A palletizing robot's wrist hangs on two of these stub shafts, one from each side, 600 a year. Outward from the arm's middle plane, each meets a spacer with a 25 mm spigot, 5 mm long, at 32 mm; carries a taper bearing of 40 mm bore whose inner ring must stop at 50 mm; passes a 50 mm lip seal between 51 and 59 mm; and is held in an aluminium ear bored 50 mm from 62 to 96 mm, then 62 mm wide to the outside, with a 0.5 mm shim on that step. An M12 tie rod runs through both and clamps them, the ears can be warmed to 100 °C for fitting, and the worse-loaded side takes about 16 kN across the shaft.

The bearing and the ear set the diameters, and strength follows easily. 16 kN acting 16 mm inside the ear on a 50 mm shaft with a 13.5 mm bore gives 256 N m / 12,200 mm³ = 21 MPa. I use 42CrMo4, turned from bar, for a durable surface under the seal lip.

The 50 mm part has two sizes. The first 12 mm is 49.96, so it slides through the ear, leads the journal in, and then serves the seal. The rest is 50.04 and sits tight. Warming the aluminium by 80 °C opens the bore by about 0.09 mm, enough to push it in by hand. The seats are ground in one holding, so they run true to each other. No wheel can grind a sharp corner under the flange, and a radius there would hold the flange off the close-fitting shim, so the seat ends in an undercut, 2.5 mm wide and 0.3 mm deep. The undercut's own corner may have a radius of 0.2 mm at most, which ends below the seat's surface and so clears the shim too. Of the ear's 34 mm, 32 still sit tight. At the bearing's shoulder a radius of up to 0.8 mm clears the ring's own chamfer.

A 58 mm flange, 6 mm thick, stops on the shim and takes the tie rod's nut. The inner end has a 25 mm recess, 6 mm deep, that centres the spacer.

The model, in build123d:

```python
"""Wrist journal. z = 0 is the shoulder that the bearing stops on, 50 mm from the arm's middle plane; z points outward."""

from functools import cache
from build123d import *

PLAY = 0.04  # off the shaft of a locating fit
JOURNAL_PRESS = 0.04  # on the journal's seat: H7/r6 in the wrist's ears
SHIM = 0.5  # picked at assembly to set a pair of taper bearings
COARSE = {3: 0.5, 4: 0.7, 5: 0.8, 6: 1, 8: 1.25, 10: 1.5, 12: 1.75, 16: 2, 24: 3}
WRIST_BEARING = (40, 68, 19)
WRIST_JOURNAL_Y = 50
WRIST_EAR_IN = 62
WRIST_JOURNAL_D = 50
WRIST_JOURNAL_SEAT = 96
WRIST_FLANGE_T = 6
UNDERCUT_W, UNDERCUT_DEEP = 2.5, 0.3  # lets the grinding wheel run out under the flange; corner radius 0.2 at most, to clear the shim


def tap_drill(hole):
    return round(hole.d - (hole.pitch or COARSE[hole.d]) + 0.01, 1) if hole.thread else hole.d


def machine(seats=(), holes=()):
    """Cuts seats and holes out of the part that is being built."""
    for seat in seats:
        r, lead = seat.d / 2, seat.lead * seat.fit
        mouth = [(r, seat.height - lead), (r + lead, seat.height)] if lead else [(r, seat.height)]
        half = Wire.make_polygon([(a, 0, b) for a, b in [(0, 0), (r, 0), *mouth, (0, seat.height)]])
        add(Plane(Vector(seat.at), z_dir=seat.way) * Solid.revolve(Face(half), 360, Axis.Z), mode=Mode.SUBTRACT)
    drills = []
    for hole in holes:
        r = tap_drill(hole) / 2
        mouth = [(hole.d / 2, -0.8), (hole.d / 2, hole.thread), (r, hole.thread)] if hole.thread else [(hole.sunk / 2, -0.8), (hole.sunk / 2, 0), (r, hole.sunk / 2 - r)] if hole.sunk else [(r, -0.8)]
        half = Wire.make_polygon([(a, 0, b) for a, b in [(0, -0.8), *mouth, (r, hole.depth), (0, hole.depth + 0.6 * r)]])
        drills.append(Plane(Vector(hole.at), z_dir=hole.way) * Solid.revolve(Face(half), 360, Axis.Z))
    if drills:
        add(drills, mode=Mode.SUBTRACT)


def chamfered(profile):
    """A half section (r, z) with each corner that has a third size cut off by it."""
    points = []
    for before, point, after in zip(profile[-1:] + profile[:-1], profile, profile[1:] + profile[:1]):
        here = Vector(point[:2])
        ends = [here + (Vector(other[:2]) - here).normalized() * point[2] for other in (before, after)] if len(point) > 2 else [here]
        points += [(round(p.X, 3), round(p.Y, 3)) for p in ends]
    return points


def turned(profile, holes=()):
    with BuildPart() as piece:
        with BuildSketch(Plane.XZ):
            with BuildLine():
                Polyline(*chamfered(profile), close=True)
            make_face()
        revolve(axis=Axis.Z)
        machine(holes=holes)
    return piece.part


def fit(d):
    return (d - PLAY) / 2


def press_fit(d):
    return (d + JOURNAL_PRESS) / 2


WRIST_STUB = 18
WRIST_SPIGOT = 25
SPACER_SPIGOT_L = 5
WRIST_TIE_BORE = 13.5


def spigot_seat(bore, spigot, stub):
    """A journal's inner end, which centres the spacer."""
    return [(bore / 2, SPACER_SPIGOT_L + 1 - stub), (spigot / 2, SPACER_SPIGOT_L + 1 - stub), (spigot / 2, -stub, 0.5)]


def journal_seat(d, land):
    """The seal's land passes freely through the ear and leads the journal in; the seat behind it is tight there."""
    return [(fit(d), land), (press_fit(d), land)]


WRIST_FLANGE_AT = WRIST_JOURNAL_SEAT - WRIST_JOURNAL_Y + SHIM
WRIST_JOURNAL = [*spigot_seat(WRIST_TIE_BORE, WRIST_SPIGOT, WRIST_STUB), (WRIST_BEARING[0] / 2, -WRIST_STUB, 1), (WRIST_BEARING[0] / 2, 0), (fit(WRIST_JOURNAL_D), 0, 1.5), *journal_seat(WRIST_JOURNAL_D, WRIST_EAR_IN - WRIST_JOURNAL_Y),
                 (press_fit(WRIST_JOURNAL_D), WRIST_FLANGE_AT - UNDERCUT_W), (press_fit(WRIST_JOURNAL_D) - UNDERCUT_DEEP, WRIST_FLANGE_AT - UNDERCUT_W),
                 (press_fit(WRIST_JOURNAL_D) - UNDERCUT_DEEP, WRIST_FLANGE_AT), (29, WRIST_FLANGE_AT), (29, WRIST_FLANGE_AT + WRIST_FLANGE_T, 1), (WRIST_TIE_BORE / 2, WRIST_FLANGE_AT + WRIST_FLANGE_T)]


@cache
def make_wrist_journal():
    return turned(WRIST_JOURNAL)


result = make_wrist_journal()
```
